This gear is the last but one in a micro servo's train: it reduces 3:1 from a pinion and drives the output wheel 3:1. It runs on an upright 1.4 mm pin. Heights are from its underside, where it rests on another gear; the ceiling is at 6.5 mm. Both mates turn on an axis 6.1 mm away. The driving pinion has 10 teeth of module 0.3, 20°, profile shift +0.6, tip 3.88 mm, and spans -0.35 to 1.65. The output wheel has 30 teeth of module 0.3, profile shift -0.25, tip 9.56 mm, and spans 1.65 to 4.25. Another wheel turns 0.35 mm below. The output is lowered on last and needs its keyed shaft, whose tip is at 7.1, to enter 2.1 mm before any teeth touch. Stall puts 0.105 N m on this gear and 63 N on the output's teeth. Order quantity is 100,000 a year.

The ratio and the 6.1 mm centres lead to 30 teeth on the wheel and 10 on the pinion, all of module 0.3. The pinion sits directly on the wheel with no room for a hob to run out, so both are moulded as one from 42CrMo4 powder. The bore is broached, then the gear is hardened to 52 HRC and tumbled.

The wheel is 1.3 mm thick. The pinion is 3.4 mm long and covers the output wheel with some to spare at both ends. A profile shift of +0.6 keeps its ten teeth from being undercut. With a 1.42 mm bore, 0.55 mm of steel is left under the roots.

Above the teeth a plain 2.4 mm hub rises to 6.35 mm and leaves 0.15 mm of end play. Because the teeth end at 4.7 mm, the keyed shaft is 2.4 mm into the output when the teeth first meet. The moulding gate is sunk 0.1 mm, so its scar clears the wheel below.

CAD program (CadQuery, mm):

```python
"""Top gear. Its plain hub lets the output gear find the shaft's flat before the teeth meet."""

import cadquery as cq
from math import acos, asin, cos, pi, radians, sin, sqrt, tan


class Gear:
    def __init__(self, module, teeth, shift, tip_d, root_d, width, pressure_angle=20):
        self.module, self.teeth, self.shift = module, teeth, shift
        self.tip_d, self.root_d, self.width = tip_d, root_d, width
        self.pressure_angle = pressure_angle


LEAD_IN = 0.3
FIRST_WHEEL = Gear(0.2, 18, -0.28, 3.96, 3.02, 0.6)
BOTTOM_WHEEL = Gear(0.2, 45, -0.29, 9.36, 8.42, 0.7)
CENTRE_WHEEL = Gear(0.25, 38, -0.75, 9.7, 8.56, 0.9)
TOP_WHEEL = Gear(0.3, 30, -0.25, 9.56, 8.16, 1.3)
TOP_PINION = Gear(0.3, 10, 0.6, 3.88, 2.52, 3.4)
BACKLASH, ROOT_FILLET = 0.012, 0.3  # off each gear's teeth; in modules
TOOTH_LEAD_IN, TOOTH_TAPER = 0.25, 60  # the pinions' ends are conical: they lead the next wheel in, and only their hubs bear the gear above
FIRST_Z = 16.25
WHEEL_SPACING = 0.35
END_PLAY = 0.15  # of each stack of gears, and of each pin
RUNNING_PLAY = 0.02
GEAR_PIN_D = 1.4
TOP_HUB_D = 2.4
GATE_R, GATE_DIMPLE_D, GATE_DIMPLE_DEPTH = 3, 1.3, 0.1  # the large wheels' gates are sunk, so that their scars clear the wheel below
BEARING_Z = 26
BOTTOM_Z = FIRST_Z + FIRST_WHEEL.width + WHEEL_SPACING
CENTRE_Z = BOTTOM_Z + BOTTOM_WHEEL.width + WHEEL_SPACING
TOP_Z = CENTRE_Z + CENTRE_WHEEL.width + WHEEL_SPACING


def spot(r, angle):
    return (r * cos(angle), r * sin(angle))


def tooth_outline(gear):
    """Involute teeth with rounded roots, the first one on +x. Under the base circle the flanks are radial."""
    alpha, pitch = radians(gear.pressure_angle), 2 * pi / gear.teeth
    base, root, tip = gear.module * gear.teeth / 2 * cos(alpha), gear.root_d / 2, gear.tip_d / 2
    thickness = gear.module * (pi / 2 + 2 * gear.shift * tan(alpha)) - BACKLASH

    def half(r):
        roll = acos(min(base / r, 1))
        return thickness / (gear.module * gear.teeth) + tan(alpha) - alpha - tan(roll) + roll

    # The fillet meets the flank at the radius foot, and the root circle at the angle toe.
    blend = ROOT_FILLET * gear.module
    centre = root + blend
    foot, toe = sqrt(centre ** 2 - blend ** 2), half(base) + asin(blend / centre)
    radii = [base + (tip - base) * t for t in (0, 0.15, 0.4, 0.7, 1)]

    outline = cq.Workplane("XY").moveTo(*spot(root, -toe))
    for a in (k * pitch for k in range(gear.teeth)):
        rising = [spot(r, a - half(r)) for r in radii]
        falling = [spot(r, a + half(r)) for r in reversed(radii)]
        outline = (
            outline
            .radiusArc(spot(foot, a - half(foot)), blend)
            .lineTo(*rising[0])
            .spline(rising[1:], includeCurrent=True)
            .threePointArc(spot(tip, a), falling[0])
            .spline(falling[1:], includeCurrent=True)
            .lineTo(*spot(foot, a + half(foot)))
            .radiusArc(spot(root, a + toe), blend)
            .threePointArc(spot(root, a + pitch / 2), spot(root, a + pitch - toe))
        )
    return outline.close()


def socket(d, depth, lead_in=LEAD_IN):
    """A round seat going up from z = 0, with a lead-in."""
    return (
        cq.Workplane("XZ")
        .polyline([(0, 0), (d / 2 + lead_in, 0), (d / 2, lead_in), (d / 2, depth), (0, depth)])
        .close()
        .revolve(360, (0, 0), (0, 1))
    )


def pinion_blank(pinion, lead_in):
    """A pinion on z = 0, with a conical end."""
    tip = pinion.tip_d / 2
    rise = tan(radians(TOOTH_TAPER))
    end = tip - lead_in * rise
    cone = cq.Workplane(obj=cq.Solid.makeCone(end + pinion.width * rise, end, pinion.width))
    return tooth_outline(pinion).extrude(pinion.width).intersect(cone)


def gate_dimple():
    cone = cq.Solid.makeCone(GATE_DIMPLE_D / 2, GATE_DIMPLE_D / 2 - GATE_DIMPLE_DEPTH, GATE_DIMPLE_DEPTH)
    return cq.Workplane(obj=cone).translate((GATE_R, 0, 0))


wheel = TOP_WHEEL
pinion = TOP_PINION
axle_d = GEAR_PIN_D
hub_top = BEARING_Z - END_PLAY - TOP_Z

result = (
    tooth_outline(wheel)
    .extrude(wheel.width)
    .union(pinion_blank(pinion, TOOTH_LEAD_IN).translate((0, 0, wheel.width)))
    .union(cq.Workplane("XY").circle(TOP_HUB_D / 2).extrude(hub_top))
    .cut(gate_dimple())
    .cut(socket(axle_d + RUNNING_PLAY, hub_top))
)
```
